A coil winder's spindle must run at about 2,600 rpm on a 5.5 x 3.5 mm vee belt of 40°, or at about 5,000 rpm on a 4 mm round belt, and the operator must also be able to turn it by hand. The 4,000 rpm motor carries a vee pulley 31 mm across its rim and a round groove with a 37 mm root. Measured outward from the bearing's inner ring, which is 17.1 mm across, a flange with a 24 mm hole ends at 3.5 mm, the round belt runs at 11 mm and the vee belt at 19.5 mm, and the 12 mm shaft has its flat at 11 mm and ends at 25.5 mm; the torque is 0.42 N m, with peaks of 1 N m, and 2,000 pulleys are made a year.

Both steps and a handwheel are turned as one piece from 6061, which keeps the inertia low for quick stops.

A vee rim of 46 mm gives a ratio of about 1.54 at the belt's neutral line, 1.6 mm inside both rims, so 4,000 rpm becomes about 2,600. The round groove has a 29 mm root: the belts' centre lines run on 33 and 41 mm, for about 4,970 rpm. The vee groove is 4.8 mm deep, so the belt wedges on its sides and never touches the bottom.

A 16 mm hub passes through the flange's hole and stops on the inner ring, which sets both belt lines without measuring. The handwheel is 66 mm across and 6 mm thick, outside the belts where the hand reaches it.

The M4 set screw sits at the bottom of the round groove, above the shaft's flat. Its hole is counterdrilled so that no thread edge touches the belt. Bore, hub face and grooves are cut in one chucking.

CAD program (OpenSCAD, mm):

```openscad
// Spindle pulley. Two belt steps and the handwheel in one.
// z runs outward along the spindle from the middle of the housing; the bearing's inner ring ends at HUB_X, 75.5.

$fn = 192;
eps = 0.01;

SHAFT_D = 12;
SPINDLE_END = 101;
HUB_D = 16;
BEARING_FACE = 77;
WAVE_H = 1.5;
HUB_X = BEARING_FACE - WAVE_H;
VEE_X = 95;
VEE_W = 5.5;
VEE_DEPTH = 4.8;
VEE_ANGLE = 40;
SLOW_SPINDLE_D = 46;
ROUND_X = 86.5;
ROUND_GROOVE = 5;
FAST_SPINDLE_D = 38;
FAST_SPINDLE_ROOT = 29;
PULLEY_FROM = 82.5;
PULLEY_STEP = 90.5;
SCREW_D = 4;  // M4
SCREW_MOUTH = 4.2;  // the set screw's hole is counterdrilled, so that no thread reaches the round belt
MOUTH_DEPTH = 1;
MOUTH_ANGLE = 118;
HANDWHEEL_D = 66;
HANDWHEEL_BACK = 98;
HANDWHEEL_FACE = 104;
HANDWHEEL_RECESS = 47;
DIMPLE_D = 2.5;
DIMPLE_DEPTH = 4;
DIMPLE_R = 13.5;
DIMPLE_ANGLE = 208;

bore = SHAFT_D / 2;
fast = FAST_SPINDLE_D / 2;
slow = SLOW_SPINDLE_D / 2;
wheel = HANDWHEEL_D / 2;
recess = HANDWHEEL_RECESS / 2;

function xy(p) = [p[0], p[1]];
function unit(v) = v / norm(v);

// Points of the arc that rounds corner p, between its neighbours a and b
function arc(a, p, b, r, steps = 16) =
    let (u = unit(a - p), v = unit(b - p),
         half = acos(u * v) / 2,
         centre = p + unit(u + v) * r / sin(half),
         from = p + u * r / tan(half) - centre,
         start = atan2(from[1], from[0]),
         sweep = sign(cross(v, u)) * (180 - 2 * half))
    [for (i = [0 : steps])
        let (angle = start + sweep * i / steps)
        centre + r * [cos(angle), sin(angle)]];

// A polygon; a third number rounds that corner. It is the half section (radius, z) of a turned piece.
module outline(points) {
    n = len(points);
    polygon([for (i = [0 : n - 1])
        let (p = points[i])
        each len(p) == 3
            ? arc(xy(points[(i + n - 1) % n]), xy(p), xy(points[(i + 1) % n]), p[2])
            : [p]]);
}

// Corners of the vee belt's section, or of its groove, on a rim of that diameter.
function vee(diameter, depth) =
    let (rim = diameter / 2, root = VEE_W / 2 - depth * tan(VEE_ANGLE / 2))
    [[rim, VEE_X - VEE_W / 2], [rim - depth, VEE_X - root],
     [rim - depth, VEE_X + root], [rim, VEE_X + VEE_W / 2]];

module round_groove(root) {
    hull()
        for (x = [ROUND_GROOVE / 2, ROUND_GROOVE * 3 / 2])
            translate([root / 2 + x, ROUND_X])
                circle(d = ROUND_GROOVE);
}

// Set screw's hole down along -z, with its wider mouth above
module screw_hole(depth) {
    r = SCREW_D / 2;
    mouth = SCREW_MOUTH / 2;
    rotate_extrude()
        polygon([[0, -depth], [r, -depth], [r, -(mouth - r) / tan(MOUTH_ANGLE / 2)],
                 [mouth, 0], [mouth, depth], [0, depth]]);
}

difference() {
    rotate_extrude()
        difference() {
            // The hub stops on the bearing's inner ring
            outline([[bore, HUB_X + 0.5], [bore + 0.5, HUB_X], [HUB_D / 2, HUB_X], [HUB_D / 2, PULLEY_FROM, 1],
                     [fast, PULLEY_FROM, 0.5], [fast, ROUND_X + ROUND_GROOVE / 2],
                     [slow, PULLEY_STEP, 0.5], each vee(SLOW_SPINDLE_D, VEE_DEPTH),
                     [wheel, HANDWHEEL_BACK, 2], [wheel, HANDWHEEL_FACE, 1.5],
                     [recess, HANDWHEEL_FACE], [recess - 3.5, SPINDLE_END, 3],
                     [bore + 0.3, SPINDLE_END], [bore, SPINDLE_END - 0.3]]);
            round_groove(FAST_SPINDLE_ROOT);
        }

    // blind hole in the recess
    rotate([0, 0, DIMPLE_ANGLE])
        translate([DIMPLE_R, 0, SPINDLE_END - DIMPLE_DEPTH])
            cylinder(h = DIMPLE_DEPTH + eps, d = DIMPLE_D);

    translate([FAST_SPINDLE_ROOT / 2 - MOUTH_DEPTH, 0, ROUND_X])
        rotate([0, 90, 0])
            screw_hole(FAST_SPINDLE_ROOT / 2);
}
```
